Inside a hollow output shaft, a sliding rod carries the pin that couples a gate drive's wheel to the shaft. With the wheel's middle as zero and forward positive, the shaft's bore is 12 mm from −28 to 30 mm. The pin, a hardened 8 mm m6 dowel, crosses the rod at 13 mm and must not work loose. A coil spring of 10.5 mm outside diameter pushes on the rod's front end at 20 mm. A release screw, its flat end 4 mm across, waits at −26 mm with 0.8 mm of free play, then pushes the rod 6.7 mm forward against as much as 1,030 N. It is greased and moved only in power cuts. Build 4,000 a year.

The rod only pushes; the pin passes the drive's torque straight from wheel to shaft. Free-cutting 11SMnPb30 bar is strong enough: the screw's end presses on it with 1,030 N over 12.6 mm², or 82 MPa.

It runs from −25.2 mm, which leaves the 0.8 mm of play, to 20 mm, so it is 45.2 mm long. The rear part is ground to 11.95 mm and guides the rod in the bore. From 5 mm forward the diameter falls to 11.5 mm. Pressing in the pin may swell the steel there, and the relief keeps it from jamming and lets grease past.

The cross hole is reamed to 7.98 mm, under the dowel's size, so the pin holds by its press fit. It leaves about 1.8 mm of steel on each side. Both ends are chamfered for entry.

The part in FreeCAD (millimetres):

```python
"""Push rod. Carries the dog pin inside the shaft"""

import FreeCAD as App
import Part
from FreeCAD import Vector

LEAD_IN = 0.5
PLAY = 0.05  # off the rod's diameter, so that it slides in the shaft's bore
PIN_FIT = 0.02  # off the reamed hole of a pressed m6 pin
KNOB_TIP = 26
HUB_FACE = 15
DOG_D = 8
DOG_BITE = 6
DOG_AT = HUB_FACE - DOG_BITE + DOG_D / 2
KNOB_GAP = 0.8
ROD_D, ROD_NOSE_D, ROD_FRONT, ROD_REAR = 12, 11.5, 20, KNOB_TIP - KNOB_GAP


def turned(outline):
    """The solid of revolution about z of an outline of (radius, z)."""
    points = [Vector(r, 0, z) for r, z in outline]
    section = Part.Face(Part.makePolygon(points + points[:1]))
    return section.revolve(Vector(0, 0, 0), Vector(0, 0, 1), 360)


def push_rod_outline():
    """From the front back. The nose is relieved, so that the pin may swell it and grease gets by."""
    nose, guide, step = ROD_NOSE_D / 2, (ROD_D - PLAY) / 2, DOG_AT - DOG_D
    return [(nose - LEAD_IN, ROD_FRONT), (nose, ROD_FRONT - LEAD_IN), (nose, step + 1), (guide, step), (guide, LEAD_IN - ROD_REAR), (guide - LEAD_IN, -ROD_REAR)]


rod = turned([(0, ROD_FRONT), *push_rod_outline(), (0, -ROD_REAR)])
pin_hole = Part.makeCylinder((DOG_D - PIN_FIT) / 2, 2 * ROD_D, Vector(-ROD_D, 0, DOG_AT), Vector(1, 0, 0))

result = rod.cut(pin_hole)
Part.show(result)
```
